Front half of a waiter robot's torso. A steel frame carries every load; this shell gives the figure its shape and takes a guest's elbow.

Heights are from the top of the squeezed waist seal, distances from the spine's axis.
- Waist seal: a ring 250 × 216 mm outside and 15 mm wide, its middle 8 mm ahead of the axis. The shell presses on it.
- Back shell: meets the chest in the upright plane through the axis.
- Shoulders: balls of 138 mm diameter, centred 203 mm out and 366 mm up.
- Head: its underside is at 545 mm.
- A V-shaped cover is bonded on top, with a 7 mm trim strip round its edge. Its rounded tip is at 362 mm, and it rises to 174 mm each side at 510 mm.
- Two mounting pads are bonded inside, at 254 and 476 mm.

Below the V, the front should have some relief that reads across a room. 150 a year.

An open half shell, 544 mm high and about 430 mm across the shoulders, suits thermoforming: one tool, drawn straight forward. I use ABS with a formed wall of 3 mm, stiff enough for an elbow and easy to bond. Over the tool, with its closed ends at foot and collar, the sheet stretches from about 0.166 to 0.294 m², so for 3 mm on average it needs 3 × 0.294 / 0.166 = 5.3 mm at the start: I order 6 mm sheet.

The sides lean in by 3 degrees from the seam, so the shell leaves its tool. At the foot it is about 243 mm wide, which sets its edge on the 15 mm seal ring. The seam keeps 0.3 mm back from the middle plane.

The relief is a breastplate raised by 4 mm. It is 62 mm wide at its foot, spreads toward the shoulders and stops 8 mm short of the V, leaving room for the trim. Its bevelled edge lets the sheet draw without thinning at a sharp step.

The armholes are routed afterwards with a radius of 64 mm. They sit 7 mm above the balls' centres, because the chest widens upward and meets more of the ball there.

CAD program (build123d, mm):

```python
"""Chest. It faces -y; z counts from the floor, and the top of the squeezed waist seal lies at z = 674."""

import functools
import math
from bisect import bisect
from itertools import accumulate
from build123d import *

SHELL, DRAFT = 3, 3  # wall and draft of the formed shells
BASE_HALF = 250
SKIRT_TOP = 646
SEAL_T = 10
SEAL_SQUEEZE = 4
BAND_T = 12
BAND_Z = SKIRT_TOP + SEAL_T
TORSO_FOOT = BAND_Z + BAND_T + SEAL_T - SEAL_SQUEEZE
TORSO = [(660, 121, 111, 5.5, 110, 96, 4.8), (700, 123, 113, 5.3, 90, 97, 4.6), (780, 132, 121, 4.8, 38, 102, 4.2),
         (870, 144, 127, 4.6, 36, 112, 4.0), (960, 153, 129, 4.4, 40, 120, 4.0), (1030, 158, 127, 4.0, 68, 124, 4.0),
         (1080, 166, 122, 3.4, 110, 125, 4.0), (1122, 192, 113, 2.6, 170, 124, 4.0), (1160, 215, 101, 2.2, 220, 119, 4.0),
         (1182, 213, 91, 2.2, 220, 110, 3.8), (1198, 180, 78, 2.2, 220, 92, 3.2), (1206, 110, 62, 2.1, 220, 68, 2.4),
         (1211, 60, 48, 2.0, 220, 51, 2.0), (1223, 44, 43, 2.0, 220, 43, 2.0), (1246, 43, 42, 2.0, 220, 42, 2.0)]
FACET_FALL, FACET_BLEND = 0.3, 4
SEAM, COLLAR_TOP = 0.3, 1218
BACK_Y = 112  # the back shell's flat; for the chest it only sizes the breastplate's blank
ARMHOLE_R, ARMHOLE_Z = 64, 1047
YOKE = [(0, 1026), (62, 1090), (118, 1128), (174, 1184), (178, 1260)]  # its edge, from the tip up to one shoulder
YOKE_R, YOKE_TRIM = 24, 7
BREAST = [(31, 770), (31, 940), (56, 1020), (114, 1089), (140, 1109), (140, 1160)]  # the edge of the raised plate under the yoke, from its foot up
BREAST_UP, BREAST_BEVEL, BREAST_BLEND, BREAST_R = 4, 5, 150, 7.5
LEAN = math.tan(math.radians(DRAFT))


def slab(x0, x1, y0, y1, z0, z1):
    return Solid.make_box(x1 - x0, y1 - y0, z1 - z0, Plane((x0, y0, z0)))


def both_ways(half):
    """Points from the middle outward, completed by their mirror image."""
    return [(-x, z) for x, z in half[::-1] if x] + list(half)


def evened(rows, count):
    """Rows at even steps, on curves that pass through the given ones and never overshoot them."""
    steps = [math.hypot(b[0] - a[0], b[1] - a[1]) for a, b in zip(rows, rows[1:])]
    rates = [[(v - u) / h for u, v in zip(a, b)] for a, b, h in zip(rows, rows[1:], steps)]
    slopes = [rates[0], *([2 * p * q / (p + q) if p * q > 0 else 0 for p, q in zip(a, b)] for a, b in zip(rates, rates[1:])), rates[-1]]
    run, out = [0, *accumulate(steps)], []
    for i in range(count):
        s = i * run[-1] / (count - 1)
        k = min(bisect(run, s) - 1, len(steps) - 1)
        t, h = (s - run[k]) / steps[k], steps[k]
        out.append([(1 + 2 * t) * (1 - t) ** 2 * a + t * (1 - t) ** 2 * h * p + t * t * (3 - 2 * t) * b + t * t * (t - 1) * h * q
                    for a, b, p, q in zip(rows[k], rows[k + 1], slopes[k], slopes[k + 1])])
    return out


def torso_section(z, half, depth, fullness, facet, side, count=16):
    """Points round one half of the torso (side -1: the chest), from past the seam on its left to past the seam on its right."""
    fine = []
    drop = LEAN * math.sin(math.pi / 2 * max(min((z - 1080) / 100, (TORSO[-1][0] - z) / 34, 1), 0)) ** 2  # draft on top of the shoulders
    for k in range(201):
        turn = k * math.pi / 400
        y = depth * math.sin(turn) ** (2 / fullness)
        x = (half - LEAN * y) * abs(math.cos(turn)) ** (2 / fullness)
        fall = FACET_FALL * (x - facet + math.hypot(x - facet, FACET_BLEND)) / 2 / half if side < 0 else 0
        fine.append(Vector(x, side * y * (1 - fall), z - drop * y))
    run = [0, *accumulate((b - a).length for a, b in zip(fine, fine[1:]))]
    spots = [(bisect(run, s := run[-1] * k / count) - 1, s) for k in range(count)]
    step = run[-1] / count
    left = [*(Vector(half + LEAN * past, -side * past, z + drop * past) for past in (2 * step, step)), *(fine[i] + (fine[i + 1] - fine[i]) * ((s - run[i]) / (run[i + 1] - run[i])) for i, s in spots)]
    return [*left, Vector(0, fine[-1].Y, fine[-1].Z), *(Vector(-p.X, p.Y, p.Z) for p in left[::-1])]


@functools.cache
def torso_body(side, grow):
    """One half of the torso, solid, with its skin moved out by grow; it runs on past seam, waist and collar."""
    grid = [torso_section(r[0], r[1], *(r[2:4] if side < 0 else r[5:7]), r[4], side) for r in evened(TORSO, 46)]
    wires = []
    for i, row in enumerate(grid):
        below, above, points = grid[max(i - 1, 0)], grid[min(i + 1, len(grid) - 1)], []
        for k, p in enumerate(row):
            out = (row[min(k + 1, len(row) - 1)] - row[max(k - 1, 0)]).cross(above[k] - below[k]).normalized() * side
            points.append(p + (out if 0 < i < len(grid) - 1 else Vector(out.X, out.Y)) * grow)
        wires.append(Wire([Edge.make_spline(points, parameters=list(range(len(points)))), Edge.make_line(points[-1], points[0])]))
    return Solid.make_loft(wires)


def torso_half(side, outer, inner):
    with BuildPart(mode=Mode.PRIVATE) as half:
        add(torso_body(side, outer) & slab(-300, 300, *((-300, -SEAM) if side < 0 else (SEAM, BACK_Y + outer)), TORSO_FOOT, COLLAR_TOP))
        room = torso_body(side, inner)
        add(room if side < 0 else room & slab(-300, 300, -300, BACK_Y + inner, 0, 2000), mode=Mode.SUBTRACT)
    return half.part


def armhole():
    with BuildSketch(Plane.YZ, mode=Mode.PRIVATE) as hole:
        with Locations((0, ARMHOLE_Z)):
            Circle(ARMHOLE_R)
    return hole.sketch


def breast_outline(inset):
    with BuildSketch(Plane.XZ, mode=Mode.PRIVATE) as plate:
        edge = [(x - inset / 2 * x / BREAST[-1][0], z) for x, z in BREAST]  # the skin leans outward toward the shoulders
        Polygon(*both_ways(edge), align=None)
        fillet(plate.vertices().filter_by_position(Axis.Y, BREAST[1][1], BREAST[3][1]), BREAST_BLEND)
        fillet(plate.vertices().group_by(Axis.Y)[0], BREAST[0][0] - SHELL)
        add(Plane.XZ.to_local_coords(yoke_outline(YOKE, YOKE_TRIM + 1)), mode=Mode.SUBTRACT)
        fillet([v for v in plate.vertices() if abs(abs(v.X) - edge[-1][0]) < 0.01], BREAST_R)
        if inset:
            offset(amount=-inset)
    return plate.sketch


@functools.cache
def breastplate(wall):
    """What stands out of the chest, solid, with a bevel that lets the sheet draw; wall: how far inside its skin."""
    with BuildPart(mode=Mode.PRIVATE) as plate:
        extrude(breast_outline(0.45 * wall).moved(Pos(0, -BACK_Y / 2, 0)), amount=BACK_Y, dir=(0, -1, 0))
        add(torso_body(-1, BREAST_UP - wall), mode=Mode.INTERSECT)
        chamfer(plate.faces().filter_by(GeomType.BSPLINE).sort_by(SortBy.AREA)[-1].edges(), BREAST_BEVEL)
    return plate.part


def yoke_outline(edge, grow=0):
    with BuildSketch(Plane.XZ, mode=Mode.PRIVATE) as vee:
        Polygon(*both_ways(edge), align=None)
        fillet(vee.vertices().filter_by_position(Axis.Y, 0, COLLAR_TOP), YOKE_R)
        if grow:
            offset(amount=grow)
    return vee.sketch


with BuildPart() as chest:
    add(torso_half(-1, 0, -SHELL))
    add(breastplate(0) - torso_body(-1, -SHELL / 2))
    add(breastplate(SHELL), mode=Mode.SUBTRACT)
    extrude(armhole(), amount=BASE_HALF, both=True, mode=Mode.SUBTRACT)

result = chest.part
```
